A toy cannon sits on the shoulder of a bolted robot, and this part joins the two. The datum is the flat shoulder face with one M3 screw, whose head is 5.6 mm across and 2.4 mm high. The cannon's M3 screw runs parallel to that face, directly over the shoulder screw; on it are 10 mm of sleeves, 7.5 mm in diameter, then a cap up to 13.5 mm across whose skirt starts 1 mm further on. The shoulder gives way when the cannon is pushed along its length with 14 N, or up or down with 20 N at the cap's tip, 9.8 mm past the shoulder screw. It is an indoor toy for children from six, at 50,000 sets a year.

Two faces at right angles with one screw each call for a simple bent strip. Both holes are 8.5 mm from the other leg's outer face, so the piece works either way round.

That height puts the sleeves' underside 4.75 mm above the shoulder, 1.15 mm over the screw head. The same length along the shoulder starts the cap's skirt about 0.9 mm beyond the head, so the two do not meet.

The push bends the foot by 14 × 7.9 = 111 N·mm. At a 4 mm hole the section is 5.6 × 1.2²/6 = 1.34 mm³, so the stress is about 82 MPa, against 260 MPa for stainless steel 430. A push up or down at the tip is worse, and sets the sheet. The 0.76 mm of the kit's other brackets would have about 390 MPa at the bend, half as much again as it bears, and would bend before the shoulder gives. This bracket is therefore of 1.2 mm sheet, with an inside bend radius of 1.2 mm. That puts the tip 0.4 mm further out, so the bend takes 20 × 18.1 = 362 N·mm; its section is 9.6 × 1.2²/6 = 2.3 mm³ and the stress about 157 MPa. At the cannon's hole the screw head and the sleeve pass this moment into the sheet bit by bit: about half of it, 135 MPa, at the hole's middle, and all of it only beyond the head, at full width. A 16 mm cannon screw still enters the cap by 4.8 mm. Rounded ends 9.6 mm wide and tumbled edges keep it safe in the hand. One die pierces, notches, bends and parts it.

The part in OpenSCAD (millimetres):

```openscad
// Angle bracket.

$fn = 96;

HOLE = 4;
WIDTH = 9.6;  // of every strip and bracket
T = 1.2;  // the kit's other brackets have 0.76, which a push at the cannon's tip would bend
BEND_R = 1.2;
ANGLE_LEG = 8.5;  // angle bracket: each hole from the other leg's outer face
eps = 0.01;

function arc(centre, r, from, step, to) =
    [for (a = [from:step:to]) centre + r * [cos(a), sin(a)]];

// The bent sheet from the side, from hole to hole.
module bend_profile() {
    hinge = [ANGLE_LEG - T - BEND_R, T + BEND_R];
    step = 360 / $fn;
    polygon(concat(
        [[0, 0]],
        arc(hinge, BEND_R + T, -90, step, 0),
        [[ANGLE_LEG, ANGLE_LEG], [ANGLE_LEG - T, ANGLE_LEG]],
        arc(hinge, BEND_R, 0, -step, -90),
        [[0, T]]
    ));
}

// Places its children at the hole of each leg, with z = 0 on the outer face.
module at_holes() {
    children();
    translate([ANGLE_LEG, 0, ANGLE_LEG])
        rotate([0, -90, 0])
            children();
}

difference() {
    union() {
        rotate([90, 0, 0])
            linear_extrude(height = WIDTH, center = true)
                bend_profile();
        at_holes()
            cylinder(h = T, d = WIDTH);
    }
    at_holes()
        translate([0, 0, -eps])
            cylinder(h = T + 2 * eps, d = HOLE);
}
```
